At the lower end of a prosthetic shin, a slit sleeve 34.46 mm outside takes a 30 mm pylon tube, and this part, slipped over the sleeve, must squeeze it onto the tube so that 50 N m of twist doesn't turn it, yet let go with one hand tool when the leg is aligned. Measured from the sleeve's lower end and its axis, the slit is 2 mm wide, 18 high and at the rear, where a flat 15.86 mm from the axis also runs up to 16.5; a round relief 9 mm across, its axis crosswise at 19.1 behind and 12 up, begins 5.5 mm to the right of the middle, and the shin starts 26.5 up. It meets rain, sweat and road dirt, and 1,200 are needed a year.

The relief in the sleeve leaves room for a screw head, so I use a slit ring drawn together by one M5 cross screw. At 7 N m the screw pulls with about 7 / (0.2 × 0.005) = 7 kN. That squeezes the tube with 2π × 7 = 44 kN, and at a friction of 0.1 and a 15 mm radius it holds 66 N m.

The ring is 24 mm high, turned from 7075-T6 as a cone from 43 to 48 mm, then slit and drilled on the mill. The head seats 6 mm right of the middle, and the left lip has 6.6 mm of thread, which ends on a spot-faced flat. A flat in the bore matches the sleeve's: it keys the collar and leaves 0.7 mm of wall inside the thread, which a round bore would cut open. The outside is set 1 mm to the rear, as otherwise the thread's far end would break out.

CAD program (build123d, mm):

```python
"""Clamp collar."""

import functools
from build123d import *

SLEEVE_D = 34.5
COLLAR_H, COLLAR_D, COLLAR_SHIFT, COLLAR_EDGE, SLIT = 24, (43, 48), 1, 1, 2
CLAMP_X, CLAMP_Z, CLAMP_SEAT, CLAMP_THREAD, CLAMP_CLEAR, CLAMP_SPOT = 19.1, 12, 6, 5, 5.2, (7, 7.6)
CLAMP_FLAT = 15.9
CLAMP_FLAT_H = 16.5
LEAD_IN = 0.4
CLAMP = Plane((CLAMP_X, 0, CLAMP_Z), z_dir=(0, 1, 0))
UP = (Align.CENTER, Align.CENTER, Align.MIN)
COUNTERBORE = {1.6: 3.5, 3: 6, 4: 7.3, 5: 9}


def bar(d, z0, z1, mode=Mode.ADD):
    with Locations((0, 0, (z0 + z1) / 2)):
        Cylinder(d / 2, abs(z1 - z0), mode=mode)


def bore(d, z0, z1):
    bar(d, z0, z1, Mode.SUBTRACT)


def taper(d0, z0, d1, z1, mode=Mode.SUBTRACT):
    with Locations((0, 0, (z0 + z1) / 2)):
        Cone(*((d0 / 2, d1 / 2) if z1 > z0 else (d1 / 2, d0 / 2)), abs(z1 - z0), mode=mode)


def lead_in(d, z, size=LEAD_IN, sense=1):
    """A chamfer on the mouth of a hole in a face at z that looks toward sense."""
    taper(d, z - sense * size, d + 2 * size, z)


def prism(outline, z0, z1, mode=Mode.ADD, place=Plane.XY, draft=0):
    extrude(place.offset(z0) * outline, amount=z1 - z0, dir=place.z_dir, taper=draft, mode=mode)


@functools.cache
def collar_bore():
    with BuildSketch() as outline:
        Circle(SLEEVE_D / 2)
        with Locations((CLAMP_FLAT, 0)):
            Rectangle(SLEEVE_D, SLEEVE_D, align=(Align.MIN, Align.CENTER), mode=Mode.SUBTRACT)
    return outline.sketch


with BuildPart() as collar:
    with Locations((COLLAR_SHIFT, 0)):
        taper(COLLAR_D[0], 0, COLLAR_D[1], COLLAR_H, Mode.ADD)
    fillet(collar.edges().filter_by(GeomType.CIRCLE), COLLAR_EDGE)
    prism(collar_bore(), 0, COLLAR_H, Mode.SUBTRACT)
    bore(SLEEVE_D, CLAMP_FLAT_H, COLLAR_H)
    lead_in(SLEEVE_D, COLLAR_H)
    with Locations((CLAMP_X, 0)):
        Box(16, SLIT, COLLAR_H, align=UP, mode=Mode.SUBTRACT)
    with Locations(CLAMP):
        bore(CLAMP_SPOT[0], -COLLAR_D[0], -CLAMP_SPOT[1])  # the thread ends on a flat, with no feather edge
        bore(CLAMP_THREAD, -CLAMP_SPOT[1], 0)
        bore(CLAMP_CLEAR, 0, CLAMP_SEAT)
        bore(COUNTERBORE[CLAMP_THREAD], CLAMP_SEAT, COLLAR_D[0])

result = collar.part
```
